In a fish chute that slopes 30°, a flap sends fish left or right of an island, and this wall is the island's left side. Sizes run along the stainless floor, from the chute's centre line and downhill from the flap's pivot, which lies on that line. The flap's hub sweeps a radius of 16 mm. The opposite wall's face is 178 mm out between 115 and 205 mm down. A second flap's tip swings in to 92.4 mm from the centre line, 175 mm down. Flaps reach 89 mm above the floor. From 341 mm down, a funnel plate starts on this wall 8 mm from the centre line. The chute ends on a vertical plate, 415 mm down at the floor. Wet fish of up to 100 g slide past at about 2.5 m/s. Twenty a year.

Fish rub along this wall, so it should be one smooth strip without a seam. I laser cut it from 2 mm stainless 304 and fold it three times, by 32 to 34°, with a 2 mm inside radius. It stands on edge on the floor and is welded there.

It begins about 17 mm from the pivot, just outside the hub's sweep. From there it runs out to a face 90 mm from the centre line, straight from 145 to 205 mm down. The second flap's tip thus closes the way to within 92.4 − 90 = 2.4 mm, too little for a fish, and the lane past the island is 178 − 90 = 88 mm wide. Folding and welding can shift this face by about 1 mm. At 92 mm it would leave the tip only 0.4 mm, and the tip could strike it before the flap is fully over. Below that the wall runs back to 8 mm, where the funnel plate meets it.

At 96 mm high it stands 7 mm above the flaps. The lower end is cut at 30° to lie flat on the vertical plate, so its top edge is 55 mm shorter than its foot.

CAD program (CadQuery, mm):

```python
"""Left island wall.

The origin lies on the floor's centre line, 245 mm uphill of the flap's pivot.
x runs across the chute, with this wall at negative x; y runs uphill and z square to the floor.
"""

import math
import cadquery as cq


def sin(degrees):
    return math.sin(math.radians(degrees))


def cos(degrees):
    return math.cos(math.radians(degrees))


def folded(path, t, height):
    """A bent sheet, standing on XY. The path is one face and the sheet lies to its left. Inside radius t."""
    points = [cq.Vector(*p) for p in path]
    aheads = [(b - a).normalized() for a, b in zip(points, points[1:])]
    lefts = [cq.Vector(-a.y, a.x) for a in aheads]
    others = [
        p + (a + b) * (t / (1 + a.dot(b)))
        for p, a, b in zip(points, [lefts[0], *lefts], [*lefts, lefts[-1]])
    ]
    outline = [(p.x, p.y) for p in points + others[::-1]]
    sheet = cq.Workplane("XY").polyline(outline).close().extrude(height)
    for k in range(1, len(points) - 1):
        left_turn = aheads[k - 1].cross(aheads[k]).z > 0
        inside, outside = (others[k], points[k]) if left_turn else (points[k], others[k])
        for corner, r in ((inside, t), (outside, 2 * t)):
            nearest = cq.selectors.NearestToPointSelector((corner.x, corner.y, height / 2))
            sheet = sheet.edges("|Z").edges(nearest).fillet(r)
    return sheet


TILT = 30
BED_Y = 845
SHEET = 2
OUTLET_Y = 415
CHUTE_Z, CHUTE_H = -287, 96  # the floor's level under the conveyor's bed, which slopes alike; the wall's height
CHUTE_Y = BED_Y - CHUTE_Z * sin(TILT)
CHUTE_END = (OUTLET_Y + SHEET - CHUTE_Y) / cos(TILT)
INNER_WALL = [(1, -262), (86, -390), (86, -450), (4, -580), (4, -700)]  # its straight part's face lies 90 out, 2.4 clear of the second flap's tip

points = [(-(x + SHEET), y) for x, y in INNER_WALL][::-1]
wall = folded(points, SHEET, CHUTE_H)

# the lower end is cut plumb, in line with the outlet
beyond = (
    cq.Workplane("YZ")
    .moveTo(CHUTE_END, 0)
    .lineTo(CHUTE_END + CHUTE_H * sin(TILT) / cos(TILT), CHUTE_H)
    .lineTo(CHUTE_END - 100, CHUTE_H)
    .lineTo(CHUTE_END - 100, 0)
    .close()
    .extrude(100, both=True)
)

result = wall.cut(beyond)
```
